In our granule spreader, the disc motor's upper shaft end also drives a stirrer. You have the first gear of that train, the one on the motor shaft.

Heights are from the motor's top face. The shaft is 4 mm in diameter, with a flat 1.5 mm from its axis between 0.8 and 6.8 mm, where it ends. The mating wheel is nylon, with 42 teeth, module 0.8 and 20° pressure angle. Its axis is 22.8 mm away and its teeth run from 1.5 to 6.5 mm. Another gear turns above, from 8 mm.

The motor runs at 1,250 rpm and gives 0.35 N m at most, all of which may pass through your part when the stirrer jams. The gear space is closed but not oiled. We build 1,500 spreaders a year.

The centre distance settles the teeth: 2 x 22.8 / 0.8 - 42 = 15. The pitch diameter is 12 mm and the ratio 2.8.

I make it in brass, which machines cleanly and runs well against dry nylon. The blank is turned, broached for the flat and hobbed.

At 0.35 N m the tooth force is 0.35 / 0.006 = 58 N. Over the shared 5 mm of face, that bends the teeth with about 50 MPa, which brass bears.

The pinion is 6 mm wide and fills the shaft's flat. It overlaps the wheel by 0.7 mm below and 0.3 mm above, so small errors in height cost no contact. It ends 1.2 mm under the next gear.

The bore is 4.04 mm with a matching flat. The flat carries the torque, and adhesive in the small gap stops the pinion creeping up the shaft.

CAD program (CadQuery, mm):

```python
"""Motor pinion. z = 0 is its lower face, 0.8 mm above the motor's top face."""

import math
import cadquery as cq

STIR_MODULE = 0.8
PINION_TEETH = 15
BACKLASH = 0.16
PINION_W = 6


def polar(r, angle):
    return (r * math.cos(math.radians(angle)), r * math.sin(math.radians(angle)))


def gear_outline(module, teeth):
    """Involute teeth of 20 degrees, the first on +x."""
    pitch_r = module * teeth / 2
    base, root, tip = pitch_r * math.cos(math.radians(20)), pitch_r - 1.25 * module, pitch_r + module
    involute = lambda r: math.sqrt(max((r / base) ** 2 - 1, 0)) - math.acos(min(base / r, 1))
    half = lambda r: math.degrees((math.pi * module - BACKLASH) / (4 * pitch_r) + involute(pitch_r) - involute(r))
    radii = [base + (tip - base) * f for f in (0, 0.45, 1)]
    outline = cq.Workplane("XY").moveTo(*polar(root, -half(root)))
    for k in range(teeth):
        a = 360 * k / teeth
        rise, fall = ([polar(r, a + side * half(r)) for r in radii] for side in (-1, 1))
        outline = (
            outline.lineTo(*rise[0])
            .threePointArc(rise[1], rise[2])
            .lineTo(*fall[2])
            .threePointArc(fall[1], fall[0])
            .lineTo(*polar(root, a + half(root)))
        )
        if k < teeth - 1:
            outline = outline.lineTo(*polar(root, a + 360 / teeth - half(root)))
    return outline.close()


def flatted(d, flat, width):
    """A round with one flat, which faces +x."""
    beyond = cq.Workplane("XY").center(flat + d / 2, 0).rect(d, d).extrude(width)
    return cq.Workplane("XY").circle(d / 2).extrude(width).cut(beyond)


module = STIR_MODULE
teeth = PINION_TEETH
width = PINION_W
d = 4
flat = 1.5
play = 0.04

gear = gear_outline(module, teeth).extrude(width)
result = gear.cut(flatted(d + play, flat + play / 2, width))
```
